Carry a servo motor and a reducer on one axis in the elbow of a robot arm.

- Datum: a machined face on the elbow's casting, with a 110 mm bore, twelve M5 threads on a 123 circle and, on the same circle midway between two of them, a 5 mm dowel hole. It lies at the bottom of a 147 mm recess. Outward is toward the upper arm.
- Motor: its face lies 12 mm inward; pilot 70 × 3 mm, four 6.6 mm holes on a 90 circle. It comes from the inside.
- Reducer: its flange seats 22 mm outward; flange 133 mm across with twelve 5.5 mm holes and the same 5 mm dowel hole on the 123 circle, body 113 mm across reaching 16 mm inward of that seat, input gear 32 mm across.
- The upper arm's hub turns 50 mm outward of the datum. The joint's zero is set between it and this part.
- Torque: 612 N m peak. Fluid grease fills the reducer and needs an outlet beside the motor.
- 120 a year.

Both machines must share one axis, so every pilot belongs in a single round piece. I turn it from 6061, then drill it.

A 110 mm spigot centres it in the casting and ends in the motor's face, with the 70 mm pilot bore. On the other side a 113 mm bore centres the reducer. Between them a wall stays, with a 44 mm hole for the input gear. The motor's four M6 threads are blind, so no grease leaks along them; one threaded M6 hole goes through as the outlet.

The twelve M5 screws, of class 12.9, run through the reducer's flange and this part into the casting, so one set clamps all three. At 11 kN each, friction holds 12 × 11,000 × 0.15 × 0.0615 = 1,200 N m, twice the peak. A 5 mm diamond pin, bonded into the casting, runs through this part into the reducer's flange and fixes their angle, and with it the zero slot's.

A 146 mm shroud with a 5 mm wall surrounds the reducer's flange and ends 2 mm short of the arm's hub. Its rim carries the zero slot.

The part in FreeCAD (millimetres):

```python
"""J3 adapter. z = 0 is the datum face on the casting and z points outward; the elbow's upper side is at -y."""

import math
import FreeCAD as App
import Part
from FreeCAD import Vector

Z = Vector(0, 0, 1)
PITCH = {3: 0.5, 4: 0.7, 5: 0.8, 6: 1, 8: 1.25, 10: 1.5, 16: 2}
TAP_DRILL = {3: 2.5, 4: 3.3, 5: 4.2, 6: 5, 8: 6.8, 10: 8.5, 16: 14}
CLEARANCE = {3: 3.4, 4: 4.5, 5: 5.5, 6: 6.6, 8: 9, 10: 11, 16: 17.5}


class Screws:
    """A set of socket screws. Their thread starts at z = 0 of a seat, their heads bear at z = grip."""

    def __init__(self, size, length, grip, points):
        self.size, self.length, self.grip, self.points = size, length, grip, points

    @property
    def thread(self):
        return math.ceil(2 * (self.length - self.grip) + 3 * PITCH[self.size]) / 2

    @property
    def drilled(self):
        return math.ceil(self.thread + 1.5 * PITCH[self.size])


class Pins:
    """Dowels that clock a joint. They reach from z = low to z = high of the seat of its screws."""

    def __init__(self, d, low, high, points):
        self.d, self.low, self.high, self.points = d, low, high, points


class Motor:
    """An AC servo: pilot, flange and pitch circle of its screws."""

    def __init__(self, pilot, pilot_h, flange, pcd):
        self.pilot, self.pilot_h, self.flange, self.pcd = pilot, pilot_h, flange, pcd


class Reducer:
    """A reducer with its main bearing: its flange stands on z = 0, the body reaches depth below, the output face lies at out."""

    def __init__(self, flange, body, depth, out):
        self.flange, self.body, self.depth, self.out = flange, body, depth, out


def ring(pcd, count, start=0.0):
    return tuple((pcd / 2 * math.cos(a), pcd / 2 * math.sin(a)) for a in (math.radians(start + 360 * k / count) for k in range(count)))


def spigot(d):
    return d - (FIT if d <= 100 else LARGE_FIT)


SHOULDER_X, SHOULDER_Z = -185, 360
FIT, LARGE_FIT = 0.03, 0.08  # play of a pilot, taken off the spigot; the second above 100 mm
LEAD = 0.5
MARK_W, MARK_DEPTH = 3.175, 2  # at the zero of an axis, a blade enters a slot in each of its two links
MOTOR_80 = Motor(70, 3, 10, 90)
J2_UNIT = Reducer(18, 160, 32, 39)
J3_UNIT = Reducer(14, 113, 16, 30)
OUTLET_PLUG = Screws(6, 10, 1, ((0, 0),))
J2_SEAT = Vector(SHOULDER_X, 73, SHOULDER_Z)
ARM_FACE = J2_SEAT.y + J2_UNIT.out
HEAD_R = 79
PILOT_DEPTH = 2
J3_MARK = (64, HEAD_R + 2, 270)
J3_SEAT = Vector(0, ARM_FACE - J3_UNIT.out, 0)
J3_MOTOR = Vector(0, 48, 0)
J3_ADAPTER_SEAT = Vector(0, 60, 0)
J3_OUTLET_SEAT = Vector(-12, J3_MOTOR.y, 46.5)  # beside the motor, on its upper side
J3_ADAPTER_D = 146
J3_SPIGOT = 110
J3_SHROUD = 108
J3_SHROUD_BORE = 136
J3_SHAFT_ROOM = 44
J3_CASE_SCREWS = Screws(5, 45, J3_SEAT.y + J3_UNIT.flange - J3_ADAPTER_SEAT.y, ring(123, 12, 15))
J3_CASE_PIN = Pins(5, -7, 28, ring(123, 1))
MOTOR_80_SCREWS = Screws(6, 20, MOTOR_80.flange, ring(MOTOR_80.pcd, 4, 45))


def broken(profile):
    """A lathe profile from (diameter, z), or (diameter, z, chamfer)."""
    points = [Vector(p[0] / 2, 0, p[1]) for p in profile]
    out = []
    for given, before, p, after in zip(profile, points[-1:] + points[:-1], points, points[1:] + points[:1]):
        out += [p + (q - p).normalize() * given[2] for q in (before, after)] if len(given) > 2 else [p]
    return out


def lathed(profile):
    points = broken(profile)
    return Part.Face(Part.makePolygon(points + points[:1])).revolve(Vector(0, 0, 0), Z, 360)


def bore(d, z0, z1, points):
    """Round holes from z0 up to their mouth at z1."""
    return [Part.makeCylinder(d / 2, z1 - z0, Vector(x, y, z0)) for x, y in points]


def tap(screws, seat, through=0.0):
    """Tapped holes going up from a seat: blind with the drill's point, or through so deep."""
    r, core = screws.size / 2, TAP_DRILL[screws.size] / 2
    holes = []
    for x, y in screws.points:
        p = seat + Vector(x, y, 0)
        holes.append(Part.makeCylinder(r, through or screws.thread, p))
        if not through:
            holes.append(Part.makeCylinder(core, screws.drilled, p))
            holes.append(Part.makeCone(core, 0, 0.6 * core, p + Z * screws.drilled))
    return holes


def clear(screws):
    """Clearance holes above a seat."""
    return bore(CLEARANCE[screws.size], -PILOT_DEPTH, screws.grip, screws.points)


def ream(pins):
    """Holes for dowels: a little deeper than these reach."""
    return bore(pins.d, pins.low - 1, pins.high + 1, pins.points)


def zero_mark(z, r0, r1, angle):
    """A slot below a face, along a radius."""
    mark = Part.makeBox(r1 - r0, MARK_W, MARK_DEPTH, Vector(r0, -MARK_W / 2, z - MARK_DEPTH))
    return mark.rotated(Vector(0, 0, 0), Z, angle)


ADAPTER_FACE, ADAPTER_SEAT, ADAPTER_RIM = (y - J3_ADAPTER_SEAT.y for y in (J3_MOTOR.y, J3_SEAT.y, J3_SHROUD))
ADAPTER_FLOOR, ADAPTER_PILOT = ADAPTER_SEAT - J3_UNIT.depth - 1, ADAPTER_FACE + MOTOR_80.pilot_h + 0.5
ADAPTER_OUTLET = Vector(J3_OUTLET_SEAT.x, -J3_OUTLET_SEAT.z, ADAPTER_FACE)
J3_ADAPTER = ((J3_SHAFT_ROOM, ADAPTER_PILOT), (MOTOR_80.pilot, ADAPTER_PILOT), (MOTOR_80.pilot, ADAPTER_FACE, LEAD), (spigot(J3_SPIGOT), ADAPTER_FACE, 1), (spigot(J3_SPIGOT), 0), (J3_ADAPTER_D, 0, LEAD),
              (J3_ADAPTER_D, ADAPTER_RIM, 1), (J3_SHROUD_BORE, ADAPTER_RIM, LEAD), (J3_SHROUD_BORE, ADAPTER_SEAT), (J3_UNIT.body, ADAPTER_SEAT, LEAD), (J3_UNIT.body, ADAPTER_FLOOR), (J3_SHAFT_ROOM, ADAPTER_FLOOR, LEAD))

adapter = lathed(J3_ADAPTER)
adapter = adapter.cut(clear(J3_CASE_SCREWS))
adapter = adapter.cut(ream(J3_CASE_PIN))
adapter = adapter.cut(tap(MOTOR_80_SCREWS, Vector(0, 0, ADAPTER_FACE)))
adapter = adapter.cut(tap(OUTLET_PLUG, ADAPTER_OUTLET, through=ADAPTER_FLOOR - ADAPTER_FACE))
adapter = adapter.cut(zero_mark(ADAPTER_RIM, *J3_MARK))

result = adapter
Part.show(result)
```
